- Two of these tie a cable reel's side plates together at the front and carry its front castors; one also holds a lifting grip.
- Datum: the bar's middle; z along it, y up, x to the rear.
- Side plates: inner faces at z ±108, each with one countersunk M6 screw on the bar's axis.
- Castors: plates lie under both bars, whose axes are 50 mm apart, with one vertical M6 screw a castor in each bar at z ±84. The screws are 40 mm long.
- Grip: horizontal M5 screws at z ±55, 40 mm long, on the front bar only.
- Load: one castor may carry the whole 400 N reel at a kerb, shared by two bars.
- Rain and road dirt.
- 400 a year.

A castor's share of 200 N acts 24 mm from the side plate and bends the bar with about 200 x 24 x 192 / 216 = 4.3 N m. That is little for any 30 mm section, so ease of fixing decides.

I saw stock 30 x 30 slot profile in 6063-T6 to 216 mm. Its core hole is already at the M6 tap size, so the ends only need threads, 16 mm deep. Its flat sides seat the castor plates and the grip, and 30 mm of depth suits the 40 mm screws.

Two 6.6 mm holes run vertically through the bar at z ±84, and two 5.5 mm holes run horizontally at z ±55. Each end thread stops 4.7 mm short of the castor's hole, so the screws can't meet.

Both bars get all four cross holes. The rear one doesn't use those for the grip, but a single piece is simpler to stock and can't be fitted in the wrong place.

The model, in OpenSCAD:

```openscad
// Castor bar.

$fn = 96;

M6_TAP_DRILL = 5;
M5_CLEARANCE = 5.5;
M6_CLEARANCE = 6.6;
INSIDE = 108;
CASTOR_Z = 84;
BAR = 30;
GRIP_HALF = 55;
SIDES = [1, -1];
eps = 0.01;

// Slot profile 30 x 30 with 8 mm slots: one side's corners, turned four times.
function bar_corners() =
    let (
        h = BAR / 2,
        slot = [[h, 13.5], [h, 4], [h - 2.2, 4], [h - 2.2, 8], [h - 4.5, 8], [6, 3.5]],
        side = concat(
            [for (p = slot) [p.x, -p.y]],
            [for (i = [len(slot) - 1 : -1 : 0]) slot[i]]
        )
    )
    [for (a = [0, 90, 180, 270], p = side)
        [p.x * cos(a) - p.y * sin(a), p.x * sin(a) + p.y * cos(a)]];

// A hole down from z = 0.
module bored(d, depth) {
    translate([0, 0, -depth])
        cylinder(d = d, h = depth + eps);
}

module cross_bar() {
    difference() {
        linear_extrude(2 * INSIDE, center = true)
            polygon(bar_corners());
        cylinder(d = M6_TAP_DRILL, h = 2 * INSIDE + 2 * eps, center = true);
        for (a = [0, 180])
            rotate([a, 0, 0])
                translate([0, 0, INSIDE])
                    bored(6, 16);
    }
}

module castor_bar() {
    difference() {
        cross_bar();
        for (s = SIDES) {
            translate([0, 0, s * CASTOR_Z])
                rotate([90, 0, 0])
                    cylinder(d = M6_CLEARANCE, h = BAR + 2 * eps, center = true);
            translate([0, 0, s * GRIP_HALF])
                rotate([0, 90, 0])
                    cylinder(d = M5_CLEARANCE, h = BAR + 2 * eps, center = true);
        }
    }
}

castor_bar();
```
